- Holds 500 ml of salt buffer round a gel that is lit from below. Datum: centre of the underside; y along the current.
- Base: a lit ridge 161 wide along y, rising to z = 21.5; supports at x = ±50, y = ±80 to ±102; side guides at x = ±82.
- Gel tray: 155.4 (x) x 160 (y) x 38, lowered by hand; held to within 1 mm each way lengthwise.
- Electrode panels, one at each end: 149 wide, 2.5 thick, outer face at y = ±101; shelf underside at z = 60. Hooks at x = ±45, y = ±114 catch at z = 50. A live stud at each end hangs to z = 54 at x = 69.5, y = ±122, with the tank either way round.
- Lid: ceiling at z = 66.5; under it a pane, 156 (x) x 212 (y), hangs to z = 63.5, and at the middle of each side a rib, 28 long at x = ±78 to ±80, hangs to z = 64; skirt 167 x 268 inside, down to z = 46. Fingers need 14 mm of height under it at the ends.
- Carried full: 12 N. Bleach, no alcohol.
- 1,500 a year.

The tank must be clear and must never leak onto a powered base. One acrylic moulding has no joint below the liquid, and the yearly number carries the tool. Walls are 3 mm with 1° of draft, and the gate is at the rim, outside the light.

Two troughs straddle the ridge and hold the electrodes. The platform between them has its underside at 22 mm, so the gel lies close to the lamp and little buffer is wasted beneath it. Four ramped stops leave the tray about 0.7 mm at each end.

Each side has a cut-out down to z = 54 for the fingers that hold the tray. The ends stay at 60, so the tank pours from a side, away from the terminals.

Balconies at the ends carry the panels' shelves. A blind pod at each corner, with its floor at z = 53, lets the live studs be enclosed whichever way round the tank is fitted. Between the pods the balcony stops at y = 119, which leaves 15 mm inside the skirt for fingers. Slots in its floor catch the hooks.

CAD program (CadQuery, mm):

```python
"""Tank."""

from math import radians, tan
import cadquery as cq

DRAFT, RIB_DRAFT = 1, 0.5


def lean(height, angle=DRAFT):
    return height * tan(radians(angle))


def grid(xs, ys):
    return [(x, y) for x in xs for y in ys]


def both(value):
    return -value, value


HUMP_W = 161
LEAD_IN = 20
TANK_L, TANK_W, TANK_WALL, RIM_Z = 214, 162, 3, 66.5
PLATFORM_L, PLATFORM_Z = HUMP_W + 2, 22  # underside
BALCONY_L, BALCONY_Z, SHELF_Z, BALCONY_Y = 264.5, 50, 60, 119  # cut back to BALCONY_Y between the terminals' pods, for the fingers that lift the lid
CUTOUT_L, CUTOUT_Z = 56, 54  # in both sides, for the fingers that hold the tray; the tank is poured out here
STOP_X, STOP_L, STOP_H = 73, 10, 23
CARRIER_W, CARRIER_T, CARRIER_Z, CARRIER_PLAY = 149, 2.5, 6, 0.3  # the play lets the pins find the lid's contacts
CARRIER_GAP = 3  # too wide for buffer to climb between panel and wall
CARRIER_Y = TANK_L / 2 - TANK_WALL - CARRIER_GAP  # its outer face, at z = 0
HOOK_X = 45
HOOK_Y = 114
HOOK_W = 6
HOOK_T = 1.8
HOOK_BARB = 0.8
PIN_X = 69.5
POD_W = TANK_W + 2 * (lean(SHELF_Z) - PIN_X)
GEL_L = 150
DAM_DEPTH = 5


def block(length, width, wide_z, narrow_z, radius=0, draft=DRAFT):
    """A drafted block, length along x, that has its full size at wide_z."""
    outline = cq.Sketch().rect(length, width)
    if radius:
        outline = outline.vertices().fillet(radius)
    part = cq.Workplane("XY").placeSketch(outline).extrude(abs(narrow_z - wide_z), taper=draft)
    if narrow_z < wide_z:
        part = part.rotate((0, 0, 0), (1, 0, 0), 180)
    return part.translate((0, 0, wide_z))


def rim_outline(width):
    """All that lies under the tank's rim: high along the gel, low at the ends and the cut-outs."""
    half = [(width, -50), (width, SHELF_Z), (TANK_L / 2 - 6, SHELF_Z), (TANK_L / 2 - 12, RIM_Z), (CUTOUT_L / 2, RIM_Z), (CUTOUT_L / 2 - 8, CUTOUT_Z)]
    mirrored = [(-y, z) for y, z in reversed(half)]
    return cq.Workplane("YZ").polyline(half + mirrored).close().extrude(width, both=True)


def tank_body(inset=0):
    """Two troughs either side of the gel platform."""
    top = RIM_Z + 1
    return (
        block(TANK_W + 2 * (lean(top) - inset), TANK_L + 2 * (lean(top) - inset), top, inset, 5.5 - inset)
        .cut(block(2 * TANK_W, PLATFORM_L + 2 * (lean(PLATFORM_Z) + inset), 0, PLATFORM_Z + inset))
        .faces("<Z")
        .edges()
        .fillet(1 if inset else 2.5)
    )


tank = tank_body().union(block(2 * PIN_X, 2 * BALCONY_Y, SHELF_Z, BALCONY_Z))
for x in both(PIN_X):
    tank = tank.union(block(POD_W, BALCONY_L, SHELF_Z, BALCONY_Z, 5.5).translate((x, 0, 0)))
tank = tank.cut(tank_body(TANK_WALL))

# a blind pod for each terminal, walled off from the channel in which the carrier's hooks catch
near = TANK_L / 2 + lean(SHELF_Z)
for xs, width, end in ((both(PIN_X), POD_W - 2 * TANK_WALL, BALCONY_L / 2), ([0], 2 * PIN_X - POD_W, BALCONY_Y)):
    pocket = block(width, end - TANK_WALL - near, SHELF_Z, BALCONY_Z + TANK_WALL, 2.5)
    for x, y in grid(xs, both((near + end - TANK_WALL) / 2)):
        tank = tank.cut(pocket.translate((x, y, 0)))

tank = tank.intersect(rim_outline(BALCONY_L))

bed = PLATFORM_Z + TANK_WALL
slope = (
    cq.Workplane("XZ")
    .polyline([(0, bed + 1), (lean(STOP_H, LEAD_IN), bed + 1 + STOP_H), (0, bed + 1 + STOP_H)])
    .close()
    .extrude(STOP_L, both=True)
)
ramp = block(STOP_L, 2.4, TANK_WALL - 1, bed + STOP_H, draft=RIB_DRAFT).translate((STOP_L / 2, 0, 0)).cut(slope)
for turn, x in grid(both(90), both(STOP_X)):  # ramps lead the tray down between its stops
    tank = tank.union(
        ramp.translate((GEL_L / 2 + DAM_DEPTH + 0.5, x, 0))
        .rotate((0, 0, 0), (0, 0, 1), turn)
        .intersect(tank_body(TANK_WALL / 2))
    )

for x, y in grid(both(TANK_W / 2 - 5.5), both(CARRIER_Y - CARRIER_T - 1.2)):  # grooves for the carriers
    tank = tank.union(block(8, 2, TANK_WALL - 1, CARRIER_Z + 9, draft=RIB_DRAFT).translate((x, y, 0)))
for x, y in grid(both(CARRIER_W / 2 - 2.5), both(CARRIER_Y + 2.5)):
    tank = tank.union(block(2, 4, TANK_WALL - 1, CARRIER_Z + 9, draft=RIB_DRAFT).translate((x, y, 0)))

tank = tank.cut(  # the carriers' hooks catch here
    cq.Workplane("XY", origin=(0, 0, BALCONY_Z))
    .pushPoints(grid(both(HOOK_X), both(HOOK_Y - (HOOK_T + HOOK_BARB) / 2)))
    .box(HOOK_W + 2 * CARRIER_PLAY, HOOK_T + HOOK_BARB + 2 * CARRIER_PLAY, TANK_WALL, centered=(True, True, False))
)

result = tank
```
